At the tail of a small quadcopter, a 0.8 g rod antenna has to point backward, rising 15°, and survive being knocked in crashes. From the craft's centre at floor level, y forward, the antenna's axis starts at (0, -26.3, 17). Its first 10 mm are a ferrule 4 mm across, then it thickens to 4.9 mm, and it ends at 35.6 mm. The lead leaves at the ferrule's front end. The holder stands on a plastic eye, 3.5 mm across, top at (0, -26.5, 13), with a pilot hole for one 1.4 mm screw driven from above. A cable tie 2 mm wide may go round ferrule and holder. The shop cannot print soft plastics. It needs 1,500 a year.

A rigid bracket would pass every knock on the 35.6 mm rod to a single small screw. TPU lets the rod swing aside and come back, and it has to be moulded here.

The foot is a disc 5.2 mm across and 1.1 mm thick with a 1.6 mm hole. Behind it a saddle 4.2 mm wide rises to carry the ferrule, with 1 mm of material under the ferrule. The saddle begins 2.8 mm along the axis, which leaves the screw open to a driver until the antenna goes in.

A cuff 6 mm across, with a 4 mm bore, closes round the ferrule from 4.2 to 7 mm. The ferrule is pushed in from the rear, lead first, and the thicker part behind it stays outside. The saddle runs on to 10 mm, so the last 3 mm behind the cuff are free for the 2 mm tie, which keeps the rod from pulling out.

CAD program (OpenSCAD, mm):

```openscad
// Antenna holder. A foot, and a saddle with a cuff through which the antenna's ferrule is pushed.

$fn = 96;
eps = 0.01;

MOTOR_XY = 26.5;
M14_CLEAR = 1.6;
MOUTH_Z = 7.5;
BAR_H = 5.5;
EYE_TOP = MOUTH_Z + BAR_H;
FOOT_D = 5.2;  // diameter and thickness of the foot
FOOT_T = 1.1;
ROD_RISE = 15;
ROD_AT = [0, -26.3, 17];
ROD = [[4, 10], [4.9, 19], [3.3, 35.6]];  // diameter and end of the ferrule, the sleeve and the rod
SADDLE_T = 1;
SADDLE_W = 4.2;
SADDLE_EDGE = -1.2;
SADDLE_FROM = 2.8;
SADDLE_TO = 10;
CUFF_D = 6;
CUFF_FROM = 4.2;
CUFF_TO = 7;
TIE_W = 2;
ROD_TIE_AT = 9;

// Point (y, z) at s along the rod and n above its axis.
function on_rod(s, n) = [
    ROD_AT.y - s * cos(ROD_RISE) + n * sin(ROD_RISE),
    ROD_AT.z + s * sin(ROD_RISE) + n * cos(ROD_RISE)
];

under = -ROD[0][0] / 2 - SADDLE_T;

// Corners (y, z) of the holder's side: along its underside from the foot to the rear, and back along the saddle's edge.
holder_side = [
    [-MOTOR_XY - 1.9, EYE_TOP],
    [-MOTOR_XY - 3.2, EYE_TOP],
    on_rod(ROD_TIE_AT - TIE_W, under),
    on_rod(SADDLE_TO, under),
    on_rod(SADDLE_TO, SADDLE_EDGE),
    on_rod(SADDLE_FROM, SADDLE_EDGE)
];

// Places children on the rod's axis, with z along the rod.
module at_rod() {
    translate(ROD_AT) rotate([90 - ROD_RISE, 0, 0]) children();
}

difference() {
    union() {
        rotate([90, 0, 90])
            linear_extrude(height = SADDLE_W, center = true)
                polygon(holder_side);
        translate([0, -MOTOR_XY, EYE_TOP])
            cylinder(d = FOOT_D, h = FOOT_T);
        at_rod()
            translate([0, 0, CUFF_FROM])
                cylinder(d = CUFF_D, h = CUFF_TO - CUFF_FROM);
    }
    translate([0, -MOTOR_XY, EYE_TOP - eps])
        cylinder(d = M14_CLEAR, h = FOOT_T + 2 * eps);
    at_rod()
        cylinder(d = ROD[0][0], h = 3 * SADDLE_TO, center = true);
}
```
